Design the floor of a survey cart's equipment cage. Datum: centreline (x) and front axle (y), in mm.

It lies on rails 40 wide at x ±250 and cross members 40 wide at y 47, 640 and 1090. The frame ends at x ±270, y -32 and 1160. Welded jack plates, 92 long, stand against its sides at y 640.

- Posts, M8 from below: x ±250; y 0, 550, 1140
- Post brackets, M6: (±206, 0); x ±250, y 44, 506, 1096
- Battery rods, M8: (0, 98), (0, 474)
- Axle screws, 13 mm heads, tightened from above: x ±250; y 845, 955
- M5: drive box (±117; 578, 762); inverter (35, 195; 810, 940); kit tray (±150; 1011, 1135); earth (60, 977); clips (-232; 160, 420)
- Pedal stem, 12 square: (135, 47), with M5 through-screws 21 either side

Two 25 kg batteries, 410 × 176, centre on y 198 and 374. Allow 3 g. Damp; keep it light. Five a year.

One plate that holds the fittings' threads itself saves a layer of brackets, so I take 8 mm 6061-T6, laser-cut, then drilled and tapped in a jig. Eight millimetres gives the M8 battery rods a full diameter of thread.

Mass comes off through windows with 15 mm corners, leaving ribs under the loads. The hardest-worked rib is the 36 mm one between the batteries. It carries half of each, 736 N at 3 g, spread over 410 of the 460 mm between the rails: 736 × (460 / 4 - 410 / 8) = 47 N m, or 122 MPa in 384 mm³.

The sides are flush with the rails. At each jack plate a notch 10 deep and 112 long keeps clear of the weld bead. Holes of 18 mm pass the axle screws' heads and a key, so the axle comes off with the deck in place. The pedal stem has a 20 mm hole and touches nothing.

The plate is too large to tumble, so its edges are broken on the router. Black anodising resists the damp. It also insulates, so the earth's thread and a spot 12 mm across round it are masked, and the earth lug bears on bare metal.

The part in FreeCAD (millimetres):

```python
"""Lower deck."""

import FreeCAD as App
import Part
from FreeCAD import Vector

WHEELBASE = 900
RAIL_X = 250
REAR_Y = 1160
PLATE_T = 8
CROSS_Y = (47, 640, 1090)
HANGER_TOP_PITCH = 110
HANGER_SCREWS = [(s * RAIL_X, WHEELBASE + k * HANGER_TOP_PITCH / 2) for s in (-1, 1) for k in (-1, 1)]
HANGER_ACCESS_D = 18
JACK_PLATE = 92
JACK_NOTCH = 10
PEDAL_X = 135
PEDAL_SCREW_X = 21
PEDAL_WAY_D = 20
PROFILE = 40
BRACKET_HOLE = 24
DECK_W, DECK_FRONT_Y, WINDOW_R = 540, -30, 15
POST_Y = (0, 550, 1140)
POSTS = [(s * RAIL_X, y) for s in (-1, 1) for y in POST_Y]
LOW_BRACKETS = [((s * RAIL_X, POST_Y[k]), way) for s in (-1, 1) for k, way in ((0, (-s, 0)), (0, (0, 1)), (1, (0, -1)), (2, (0, -1)))]
BATTERY_WINDOWS = [(-190, 190, 122, 268), (-190, 190, 304, 450)]
PAYLOAD_WINDOWS = [(*sorted((s * x0, s * x1)), 990, y) for s in (-1, 1) for x0, x1, y in ((8, 142, 1140), (158, 228, 1140), (158, 252, 1066))]  # the three ribs between them carry the tray
LOWER_WINDOWS = [(-185, 185, -12, 23), (-185, 100, -12, 80), (-228, 100, 24, 80), (174, 228, 33, 80), *BATTERY_WINDOWS, (220, 252, 122, 268), (220, 252, 304, 450), (-252, -220, 172, 268), (-252, -220, 304, 408),
                 (-225, 225, 492, 566), (-242, 242, 590, 750), (-234, 22, 774, 965), (48, 182, 774, 965), (203, 235, 774, 965), (-252, 22, 866, 934), (203, 252, 866, 934), *PAYLOAD_WINDOWS]
HOLD_ROD_Y = (98, 474)
EARTH_AT = (60, 977)
CLIP_REACH = 12
LOWER_CLIPS = [(-220, 160), (-220, 420)]
INVERTER_AT = (115, 875)
INVERTER_PITCH = 130
PAYLOAD_Y = 1073
PAYLOAD_SCREW_AT = (150, 62)
BOX_PILLAR_AT = (117, 92)
DRIVE_BOX_AT = (0, 670)
CLEAR = {3: 3.4, 4: 4.5, 5: 5.5, 6: 6.6, 8: 9, 10: 11}


def corners(x, y, about=(0, 0)):
    return [(about[0] + a * x, about[1] + b * y) for a in (-1, 1) for b in (-1, 1)]


def pair(x, about=(0, 0)):
    return [(about[0] - x, about[1]), (about[0] + x, about[1])]


def drill(shape, points, d, depth):
    return shape.cut([Part.makeCylinder(d / 2, depth, Vector(x, y, 0)) for x, y in points])


def slab(x0, x1, y0, y1, radius, thickness):
    box = Part.makeBox(x1 - x0, y1 - y0, thickness, Vector(x0, y0, 0))
    upright = [e for e in box.Edges if e.BoundBox.ZLength > thickness / 2]
    return box.makeFillet(radius, upright)


def windows(shape, rectangles, thickness, radius=WINDOW_R):
    for rectangle in rectangles:
        shape = shape.cut(slab(*rectangle, radius, thickness))
    return shape.removeSplitter()


def bracket_screw(post, way):
    """Where a corner bracket's foot is screwed to the plate."""
    return tuple(p + w * (PROFILE / 2 + BRACKET_HOLE) for p, w in zip(post, way))


INVERTER_SCREWS = corners(80, INVERTER_PITCH / 2, INVERTER_AT)

deck = slab(-DECK_W / 2, DECK_W / 2, DECK_FRONT_Y, REAR_Y, 3, PLATE_T)
deck = windows(deck, LOWER_WINDOWS, PLATE_T)
for x, y in pair(DECK_W / 2, (0, CROSS_Y[1])):  # clear of the jack plates and their beads
    half = JACK_PLATE / 2 + JACK_NOTCH
    deck = deck.cut(slab(x - JACK_NOTCH, x + JACK_NOTCH, y - half, y + half, 5, PLATE_T))
deck = drill(deck, POSTS, CLEAR[8], PLATE_T)
deck = drill(deck, [bracket_screw(*b) for b in LOW_BRACKETS], 6, PLATE_T)
deck = drill(deck, [(0, y) for y in HOLD_ROD_Y], 8, PLATE_T)
deck = drill(deck, HANGER_SCREWS, HANGER_ACCESS_D, PLATE_T)
deck = drill(deck, corners(*PAYLOAD_SCREW_AT, (0, PAYLOAD_Y)), 5, PLATE_T)
deck = drill(deck, corners(*BOX_PILLAR_AT, DRIVE_BOX_AT) + INVERTER_SCREWS + [EARTH_AT] + [(x - CLIP_REACH, y) for x, y in LOWER_CLIPS], 5, PLATE_T)
deck = drill(deck, [(PEDAL_X, CROSS_Y[0])], PEDAL_WAY_D, PLATE_T)
deck = drill(deck, pair(PEDAL_SCREW_X, (PEDAL_X, CROSS_Y[0])), CLEAR[5], PLATE_T)

result = deck.removeSplitter()
Part.show(result)
```
